The electronics of a 2 g flying robot hang under its body from a single link, and that link is yours. Measure from the top of the control board, on the robot's vertical axis.

- Above: the body has a slot of 0.7 × 1.7 mm. Its mouth is at +7.78 mm and it is 2.5 mm deep.
- At zero: the board, 0.12 mm thick, has a 1.1 mm round hole on the axis. It must be held down on the sheet below.
- Below: an upright receiver sheet touches the board's underside. Its face is parallel to the slot's long side, 0.3 mm off the axis, and can be bonded over its top 3 mm. Pins fix the sheet to the board.

The board carries a motion sensor, so it mustn't turn against the body. About 0.6 g hangs on the link, and a hard landing brings 12 g, possibly sideways. The link enters the board first, from above, and then goes up into the body. Ten a year.

A flat strip can't turn in a flat slot, so the link is cut from 0.6 mm sheet in one outline. At that thickness its face meets the receiver sheet, 0.3 mm off the axis.

The head is 1.6 mm wide and bottoms in the slot. The play of 0.1 mm lets a jig square the board while the glue cures. The stem is 0.8 mm wide. Its diagonal with the thickness is 1.0 mm, so the tongue passes the 1.1 mm hole. A 2 mm collar rests on the board with 0.45 mm beyond the hole on each side. The tongue laps the receiver by 3 mm, and both ends are tapered to find their way in.

At 12 g, 0.6 g pulls with 0.07 N. Sideways and 15 mm below the slot that is 1 N mm. In 7075-T6 the stem stays elastic to 0.048 mm³ × 500 MPa = 24 N mm, so a hard landing won't bend it. Rough handling can: 15 mm below the slot, 24 N mm is a push of only 1.6 N, less than a finger gives. Don't hold the robot by its boards.

CAD program (CadQuery, mm):

```python
"""Hanger. Tongue, collar, stem and head; y runs up from the control board's top.
z = 0 is the face that meets the receiver sheet, 0.3 mm off the robot's axis."""

import cadquery as cq

WING_Z = 50  # height above the floor of the level from which the body is measured
POST_BOTTOM = -17.6  # the slot's mouth, from that level
LEAD_IN = 0.1
HANGER_T = 0.6
HANGER_W = 0.8
HEAD_W, HANGER_GRIP, COLLAR_W, COLLAR_H, TONGUE_LAP, HANGER_FLARE = 1.6, 2.5, 2, 0.4, 3, 0.8
CORNER_R = 0.08  # radius of the outline's inside corners
HV_BOARD_T = 0.12
BOARD_Z = WING_Z - 25.5
HANGER_FREE = WING_Z + POST_BOTTOM - BOARD_Z - HV_BOARD_T

tip, top, stem = -HV_BOARD_T - TONGUE_LAP, HANGER_FREE + HANGER_GRIP, HANGER_W / 2
half = [(stem - 2 * LEAD_IN, tip), (stem, tip + 4 * LEAD_IN), (stem, 0), (COLLAR_W / 2, 0), (COLLAR_W / 2, COLLAR_H), (stem, COLLAR_H + HANGER_FLARE),
        (stem, HANGER_FREE - HANGER_FLARE), (HEAD_W / 2, HANGER_FREE), (HEAD_W / 2, top - 2 * LEAD_IN), (HEAD_W / 2 - 2 * LEAD_IN, top)]

# The corners where the collar meets the stem; the very blunt ones under the head stay sharp.
inside_corners = cq.selectors.BoxSelector(
    (-stem - 0.1, -0.1, 0), (stem + 0.1, COLLAR_H + HANGER_FLARE + 0.1, HANGER_T)
)

hanger = (
    cq.Workplane("XY")
    .polyline(half + [(-x, y) for x, y in half[::-1]])
    .close()
    .extrude(HANGER_T)
    .edges("|Z")
    .edges(inside_corners)
    .fillet(CORNER_R)
)

result = hanger
```
